Each pole of a 12 kV breaker is cast in epoxy. This conductor, cast in as well, leads the current from a flexible copper link inside the pole to a contact arm outside.

Sizes in mm; y outward from the pole's axis, z from the arm's axis.
- 1250 A continuously, 25 kA for 4 s.
- Arm: round copper, 49 across, seated at y 116. One central M16 bolt enters 27 deep, and its torque must not turn the conductor in the resin.
- Link: 50 wide, upper face at z -12, end at y 71. Two M8 bolts, 22 apart at y 60, enter 18 deep from below.
- The resin boss round the conductor is 75 across.
- The mould's core, of radius 45 about the pole's axis, reaches above the conductor and must draw downward past it.
- Mass and material cost both count.
- 4500 a year.

Aluminium 6101-T6 carries this current easily in the room available; copper would weigh 3.3 times as much. The smallest section, through the two M8 threads, has about 1280 mm². At 25 kA that is 19.5 A/mm², and (19.5 A/mm²)² x 3.2e-8 Ωm x 4 s / 2.4 MJ/m³K gives a rise of about 20 K.

The shape is a 52 bar, turned to a length of 68, then milled.

- **52 across:** the whole 49 face of the arm finds support, and 11.5 of resin remains round it.
- **Inner end at y 48:** it stays 3 outside the core, which can then draw downward.
- **Flat at z -12, from there to y 72:** the link's seat.
- **Slot across the underside, 18 wide and 4 deep:** it fills with resin and keys the piece against the arm bolt's torque.
- **Threads 32 deep for M16 and 21 for M8:** the bolts get at least 1.6 diameters of grip in soft metal.

Silver plating keeps oxide out of both joints.

The part in CadQuery (millimetres):

```python
"""Lower terminal. y = 0 is the pole's axis; the arm's axis lies at z = 280."""

import cadquery as cq

PITCH = {3: 0.5, 4: 0.7, 5: 0.8, 6: 1, 8: 1.25, 10: 1.5, 12: 1.75, 16: 2}  # coarse threads, ISO 261
CORE = {3: 2.5, 4: 3.3, 5: 4.2, 6: 5, 8: 6.8, 10: 8.5, 12: 10.2, 16: 14}  # their core holes
RUN_ON, POINT = 2, 0.3  # a blind core hole runs so many pitches past its thread; a drill's point, in diameters
ARM_Z = (280, 555)
CAVITY_R = 45
POCKET_Y = 72
TERMINAL_D, TERMINAL_FACE, TERMINAL_PAD, TERMINAL_THREAD, TERMINAL_KEY = 52, 116, 268, 32, (84, 102, 258)
TERMINAL_NOSE = CAVITY_R + 3
FOIL_BOLTS = [(-11, 60), (11, 60)]
FOIL_THREAD = 21
RIGHT = (1, 0, 0)
BACK = (0, 1, 0)
DOWN = (0, 0, -1)


def facing(way, x, y, z):
    """The place of a piece whose own z points that way."""
    return cq.Location(cq.Plane(origin=(x, y, z), xDir=RIGHT, normal=way))


def blind_thread(body, size, depth, *places):
    """Taps down from each place, whose own z points out of the piece."""
    core, floor = CORE[size] / 2, depth + RUN_ON * PITCH[size]
    tap = (
        cq.Workplane("XZ")
        .polyline([(0, 0), (0, -floor - POINT * CORE[size]), (core, -floor), (core, -depth), (size / 2, -depth), (size / 2, 0)])
        .close()
        .revolve(360, (0, 0, 0), (0, 1, 0))
        .val()
    )
    for place in places:
        body = body.cut(cq.Workplane(obj=tap.moved(place)))
    return body


def lower_terminal_body():
    """The cross slot keys it in the resin, against the arm bolt's torque."""
    (key_start, key_end, key_z), nose = TERMINAL_KEY, TERMINAL_NOSE
    key = cq.Workplane("XY", origin=(0, key_start, 0)).box(
        2 * TERMINAL_D, key_end - key_start, key_z, centered=(True, False, False)
    )
    return (
        cq.Workplane("XZ", origin=(0, nose, ARM_Z[0]))
        .circle(TERMINAL_D / 2)
        .extrude(nose - TERMINAL_FACE)
        .faces("<Y").edges().fillet(3)
        .faces(">Y").edges().fillet(0.8)
        .cut(key)
    )


pad = cq.Workplane("XY").box(2 * TERMINAL_D, POCKET_Y, TERMINAL_PAD, centered=(True, False, False))
terminal = lower_terminal_body().cut(pad)
terminal = blind_thread(terminal, 8, FOIL_THREAD, *[facing(DOWN, *at, TERMINAL_PAD) for at in FOIL_BOLTS])
terminal = blind_thread(terminal, 16, TERMINAL_THREAD, facing(BACK, 0, TERMINAL_FACE, ARM_Z[0]))

result = terminal
```
